The right-hand side of a chip conveyor's casing, 200 a year, joins hood to tail, keeps chips off the belt's side chain and drains emulsion. From the discharge end, the casing's underside and its middle: the hood ends at 440 mm; the floor, 3 mm thick, ends 171 mm from the middle; the tail wall starts at 2,045 mm and curves at 63.5 mm radius about a point 2,070.5 mm along and 63.5 mm up, where a 76 × 64 mm cover plate with 10 mm corners holds the tail bush; an M10 lifting eye, screwed into a round nut welded on top, sits at 1,825 mm, 190 mm out; the emulsion tank lies beneath, behind the mounting brackets, which end at 720 mm. The belt's side wings stand 174.5 to 178.7 mm out, wander 2 mm, and reach up to 120.5 mm and down to 6.5 mm; the roller tracks end 222.5 mm out, the infeed is 127 mm high, and the side bears half of 207 kg.

One folded channel can be wall, chain cover and drain together, so I laser-cut and fold it from 3 mm S235. The flanges reach in to 171 mm. The upper one laps the wings by 3.5 mm, and still by 1.5 mm when they wander, 3.5 mm above them.

The lower flange has 26 slots of 4 × 60 mm, in two rows outside the wings, from 750 to 2,010 mm along, over the tank. They are wider than the 3.5 mm gap under the wings, so fines that slip through the gap can also leave.

The flanges stop at 2,045 mm, where the tail wall takes over. The web runs on and ends in the same 63.5 mm radius, so the two finish flush. A window takes the cover plate, and an 11 mm hole the lifting eye. The window is 0.2 mm larger than the plate all round, 76.4 × 64.4 mm with 10.2 mm corners: at the plate's own 76 × 64 mm it would leave no gap to let it in.

Even resting only at its ends, the side bends with 1,015 N × 1,694/8 = 215 N m. Over about 24,400 mm³ at the slots that is 9 MPa.

The model, in build123d:

```python
"""Side frame right. Channel with a round tail. Origin: outer face (225.5 from the casing's middle), underside, the end that meets the hood (440 from the discharge end)."""

import math
from build123d import *

CLEAR = {4: 4.5, 5: 5.5, 6: 6.6, 8: 9, 10: 11, 12: 13.5}  # clearance holes
LENGTH = 2134
WIDTH = 451
FRAME_H = 127
WALL = 3
SIDE_X = WIDTH / 2
LEDGE_X = 171  # inner edge of the side frames' flanges; the wings stay under it over the belt's whole side play
HOOD_Y1 = 440
TAIL_R = FRAME_H / 2
TAIL_Y = LENGTH - TAIL_R
DECK_Y = 2045  # flanges and pan end here, and the tail wall begins
DRAIN_L, DRAIN_Y, DRAIN_STEP, DRAIN_COUNT = 60, 1380, 100, 13
DRAIN_W, DRAIN_X, DRAIN_ROW_STEP, DRAIN_ROWS = 4, 194, 12, 2
PATCH_L, PATCH_H, PATCH_CORNER = 76, 64, 10  # the welded tail cover
PATCH_PLAY = 0.2  # its window is larger by that play all round, to let it in
TAIL_EYE = (190, 1825)


def polar(centre, radius, degrees):
    return (centre[0] + radius * math.cos(math.radians(degrees)), centre[1] + radius * math.sin(math.radians(degrees)))


def heading(a, b):
    return math.degrees(math.atan2(b[1] - a[1], b[0] - a[0]))


def short_turn(degrees):
    return (degrees + 180) % 360 - 180


def arc(radius, degrees):
    """A leg of a course is (length, turn); a positive turn goes to the left."""
    return (radius * math.radians(abs(degrees)), degrees)


def follow(start, way, legs, distance):
    """Point and heading at a distance along a course, which runs straight on beyond its ends."""
    for length, turn in legs:
        if distance <= 0:
            break
        part = min(distance, length)
        swing = turn * part / length
        chord = 2 * part / math.radians(swing) * math.sin(math.radians(swing / 2)) if swing else part
        start, way, distance = polar(start, chord, way + swing / 2), way + swing, distance - part
    return polar(start, distance, way), way


def strip(start, way, legs, t):
    """Section of a sheet whose middle follows a course."""
    with BuildSketch() as section:
        with BuildLine():
            Line(polar(start, t / 2, way + 90), polar(start, t / 2, way - 90))
            for leg in legs:
                stations = [follow(start, way, [leg], leg[0] * share) for share in (0, 0.5, 1)]
                for side in (90, -90):
                    a, m, b = (polar(point, t / 2, along + side) for point, along in stations)
                    ThreePointArc(a, m, b) if leg[1] else Line(a, b)
                start, way = stations[-1]
            Line(polar(start, t / 2, way + 90), polar(start, t / 2, way - 90))
        make_face()
    return section.sketch


def folded(points, t):
    """Section of a sheet whose middle runs through the points, bent on an inside radius of one thickness."""
    ways = [heading(a, b) for a, b in zip(points, points[1:])]
    turns = [0, *(short_turn(b - a) for a, b in zip(ways, ways[1:])), 0]
    setbacks = [1.5 * t * math.tan(math.radians(abs(turn) / 2)) for turn in turns]
    legs = []
    for k in range(len(ways)):
        legs += [(math.dist(points[k], points[k + 1]) - setbacks[k] - setbacks[k + 1], 0), arc(1.5 * t, turns[k + 1])]
    return strip(points[0], ways[0], legs[:-1], t)


def patch_outline(play=0.0):
    """The tail cover or, with play, its window, about the bush."""
    with BuildSketch() as outline:
        RectangleRounded(PATCH_L + 2 * play, PATCH_H + 2 * play, PATCH_CORNER + play)
    return outline.sketch


def window(u, v, radius=0):
    """A rectangle from u[0] to u[1] and from v[0] to v[1]."""
    with BuildSketch() as outline:
        with Locations((sum(u) / 2, sum(v) / 2)):
            Rectangle(abs(u[1] - u[0]), abs(v[1] - v[0]))
        if radius:
            fillet(outline.vertices(), radius)
    return outline.sketch


def across(x=0.0):
    """The plane of (y, z) at that x."""
    return Plane.YZ.offset(x)


ALONG_X = (1, 0, 0)
ALONG_Y = (0, 1, 0)
CUT = Mode.SUBTRACT

flange, mid = LEDGE_X - SIDE_X, WALL / 2
deck, tail = DECK_Y - HOOD_Y1, TAIL_Y - HOOD_Y1
with BuildPart() as part:
    extrude(Plane.XZ * folded([(flange, mid), (-mid, mid), (-mid, FRAME_H - mid), (flange, FRAME_H - mid)], WALL), deck, dir=ALONG_Y)
    with BuildSketch(across()):
        add(window((deck, tail), (0, FRAME_H)))
        with Locations((tail, TAIL_R)):
            Circle(TAIL_R)
        add(window((0, deck), (0, FRAME_H)), mode=CUT)
        with Locations((deck + mid, 0), (deck + mid, FRAME_H)):
            SlotOverall(6 * WALL, WALL, rotation=90, mode=CUT)  # bend reliefs, closed by the weld
    extrude(amount=-WALL)
    extrude(across() * Pos(tail, TAIL_R) * patch_outline(PATCH_PLAY), -WALL, dir=ALONG_X, mode=CUT)
    with Locations((TAIL_EYE[0] - SIDE_X, TAIL_EYE[1] - HOOD_Y1, FRAME_H)):
        Hole(CLEAR[10] / 2, WALL)
    with BuildSketch(), Locations((DRAIN_X - SIDE_X, DRAIN_Y - HOOD_Y1)), GridLocations(DRAIN_ROW_STEP, DRAIN_STEP, DRAIN_ROWS, DRAIN_COUNT):
        SlotOverall(DRAIN_L, DRAIN_W, rotation=90)  # coolant drains
    extrude(amount=WALL, mode=CUT)

result = part.part
```
